Experiments of up to 45 kg stand loose on a rover's flat deck and must not slide off when it climbs a 20° slope, so they need a shallow open holder. Measured from the holder's centre, with x across and y lengthwise, the deck offers M5 threads at (±150, ±150), and it has screw heads up to 10.5 mm across and 3.3 mm high at (-180, -112), (-180, 126.5), (-38, 126.5), (80, 126.5) and (180, 126.5), which must stay within reach of a key. Marker balls and a post limit the width to 217 mm on the left and 220 mm on the right; two holders a year are wanted, for dusty indoor use.

On the slope the payload pushes sideways with 441 N x sin 20° = 151 N. A folded wall stops that: even if the push comes at the top edge, spread along it, a 35 mm wall of 1.5 mm sheet bends at only about 33 MPa. The weight itself goes straight through the floor into the deck.

I lay the tray out at 420 x 410 mm, cut it from 5052 aluminium, which folds well, and turn up all four walls. The corners stay open, so nothing needs welding. Paint finishes it.

Four 5.5 mm holes match the deck's threads. Five holes of 13 mm let the floor lie flat round the deck's screw heads, and the deck can be unscrewed with the tray in place.

CAD program (CadQuery, mm):

```python
"""Payload tray."""

import cadquery as cq

CLEAR = {3: 3.4, 4: 4.5, 5: 5.5, 6: 6.6, 8: 9, 10: 11}
BULK_Y = (-490.5, -238.5, 238.5, 490.5)
RAIL_X = 360
DECK_SCREW_X, BAR_SCREW_X, RAIL_SCREW_Y = (-168, -50, 50, 168), (-310, 310), (-430, -180, 0, 160, 430)
PAYLOAD_TRAY, PAYLOAD_TRAY_AT, PAYLOAD_SCREWS = (420, 410, 35), (-130, 112), (300, 300)
BOX_T = 1.5
SIDES = (-1, 1)


def folded(plane, across, height, thickness, radius):
    """Section of sheet bent up at both sides; radius is the inside one."""
    x, outer = across / 2, radius + thickness
    return (
        cq.Workplane(plane)
        .moveTo(-x, height)
        .lineTo(-x, outer)
        .tangentArcPoint((outer, -outer))
        .lineTo(x - outer, 0)
        .tangentArcPoint((outer, outer))
        .lineTo(x, height)
        .lineTo(x - thickness, height)
        .lineTo(x - thickness, outer)
        .tangentArcPoint((-radius, -radius))
        .lineTo(-x + outer, thickness)
        .tangentArcPoint((-radius, radius))
        .lineTo(-x + thickness, height)
        .close()
    )


def pan(width, length, height, t):
    """A sheet on z = 0 with four walls folded up, open at the corners."""
    p = cq.Workplane("XY")
    for plane, across, along in (("XZ", width, length), ("YZ", length, width)):
        p = p.add(folded(plane, across, height, t, t).extrude(along / 2 - 2 * t, both=True))
        walls = (
            cq.Workplane(plane)
            .pushPoints([(s * (across - t) / 2, (height + 3 * t) / 2) for s in SIDES])
            .rect(t, height - 3 * t)
            .extrude(along / 2 - t - 0.2, both=True)
        )
        p = p.add(walls)
    return p.combine()


BULK_SCREWS = [(x, y) for x in DECK_SCREW_X for y in BULK_Y]
FRAME_SCREWS = [(x, y) for x in BAR_SCREW_X for y in (BULK_Y[1], 0, BULK_Y[2])] + [(s * RAIL_X, y) for s in SIDES for y in RAIL_SCREW_Y]

heads = [(x - PAYLOAD_TRAY_AT[0], y - PAYLOAD_TRAY_AT[1]) for x, y in BULK_SCREWS + FRAME_SCREWS]
heads = [(u, v) for u, v in heads if abs(u) < PAYLOAD_TRAY[0] / 2 and abs(v) < PAYLOAD_TRAY[1] / 2]

result = (
    pan(*PAYLOAD_TRAY, BOX_T)
    .cut(cq.Workplane("XY").rarray(*PAYLOAD_SCREWS, 2, 2).circle(CLEAR[5] / 2).extrude(BOX_T))
    .cut(cq.Workplane("XY").pushPoints(heads).circle(13 / 2).extrude(BOX_T))  # room for the heads of the deck screws
)
```
